The goods in a reclining pallet changer come to lie on a back wall, a 4 mm steel sheet 1,190 mm wide and 1,820 mm high. This part stiffens one upright edge of that sheet, from behind. Heights are from the sheet's lower edge.

Requirements:
- Lie flush with the sheet's side edge and be welded to it.
- Meet a 50 mm square tube that runs along the lower edge and has its end cut at 45°.
- Take four 50 mm square ribs on its inner side, centred at 270, 730, 1,270 and 1,795 mm.
- End 4 mm below the sheet's top, where a closing plate goes on.
- Carry about 2 kN of the 14.7 kN load, spread along the edge.
- Two per machine, 80 a year, indoors.

Two kilonewtons along the whole edge, with ribs no more than 540 mm apart, is a light load. The neighbours decide more than strength does. I use 50 × 50 × 3 mm square tube in S355, as deep as the ribs and the lower tube, so all of them lie flat on the sheet and meet face to face.

The lower end is sawn at 45° to close the corner with the lower tube. The upper end is square and takes the closing plate. On the centre line the piece is 1,791 mm long; its outer side measures 1,816 mm, which with the 4 mm plate reaches the sheet's top. There are no holes, because everything is welded. Two saw cuts make the part, and it is painted with the finished frame.

CAD program (build123d, mm):

```python
"""Back stile.

It stands along z about the middle of its centre line, 920.5 mm above the sheet's lower edge, with its longer, outer side at +x.
BACK_BOTTOM and BACK_TOP are the heights of the sheet's edges above the floor, with the back wall upright.
"""

import math
from collections import namedtuple
from build123d import *

Section = namedtuple("Section", "kind w h wall", defaults=[0])
Cut = namedtuple("Cut", "section length start end", defaults=[0, 0])  # centre-line length, mitres in degrees
UP = (0, 0, 1)
SHEET = 4
RIB = Section("box", 50, 50, 3)
SUNK_HEAD = 17.9  # ISO 10642 M8
DRILL_POINT = 0.3  # height of a 118 degree point, in diameters
LEAD_IN = 0.5
BACK_BOTTOM = 230
BACK_TOP = 2050
BACK_STILE = Cut(RIB, BACK_TOP - SHEET - BACK_BOTTOM - RIB.w / 2, -45)


def at(origin, z_dir=UP, x_dir=None):
    return Location(Plane(origin, x_dir=x_dir, z_dir=z_dir))


ON_BASE = (Align.CENTER, Align.CENTER, Align.MIN)


def pilot_depth(bore):
    """How deep the tap drill's full diameter goes in a blind hole."""
    return bore.depth + 3 * bore.pitch


def drill(bores):
    """Cuts the holes into the piece that is being built."""
    for bore in bores:
        with Locations(at(bore.at, bore.way)):
            Cylinder(bore.d / 2, bore.depth, align=ON_BASE, mode=Mode.SUBTRACT)
            if bore.kind == "sunk":
                Cone(SUNK_HEAD / 2, 0, SUNK_HEAD / 2, align=ON_BASE, mode=Mode.SUBTRACT)
            if bore.kind == "reamed":
                for z, turn in ((0, 0), (bore.depth, 180)):
                    with Locations(Pos(0, 0, z) * Rot(turn, 0, 0)):
                        Cone(bore.d / 2 + LEAD_IN, bore.d / 2, LEAD_IN, align=ON_BASE, mode=Mode.SUBTRACT)
            if bore.kind == "blind":
                core = bore.d - bore.pitch
                Cylinder(core / 2, pilot_depth(bore), align=ON_BASE, mode=Mode.SUBTRACT)
                with Locations((0, 0, pilot_depth(bore))):
                    Cone(core / 2, 0, DRILL_POINT * core, align=ON_BASE, mode=Mode.SUBTRACT)


def corner_radius(section):
    return 2 * section.wall


cut = BACK_STILE
bores = ()
start_bevel = 0

kind, w, h, wall = cut.section
with BuildPart() as piece:
    with BuildSketch():
        if kind == "box":
            RectangleRounded(w, h, corner_radius(cut.section))
            RectangleRounded(w - 2 * wall, h - 2 * wall, corner_radius(cut.section) - wall, mode=Mode.SUBTRACT)
        else:
            Rectangle(w, h)
    extrude(amount=cut.length / 2 + 2 * w, both=True)
    for z, mitre, bevel, keep in ((-cut.length / 2, cut.start, start_bevel, Keep.TOP), (cut.length / 2, cut.end, 0, Keep.BOTTOM)):
        split(bisect_by=Plane((0, 0, z), z_dir=(-math.tan(math.radians(mitre)), -math.tan(math.radians(bevel)), 1)), keep=keep)
    drill(bores)

result = piece.part
```
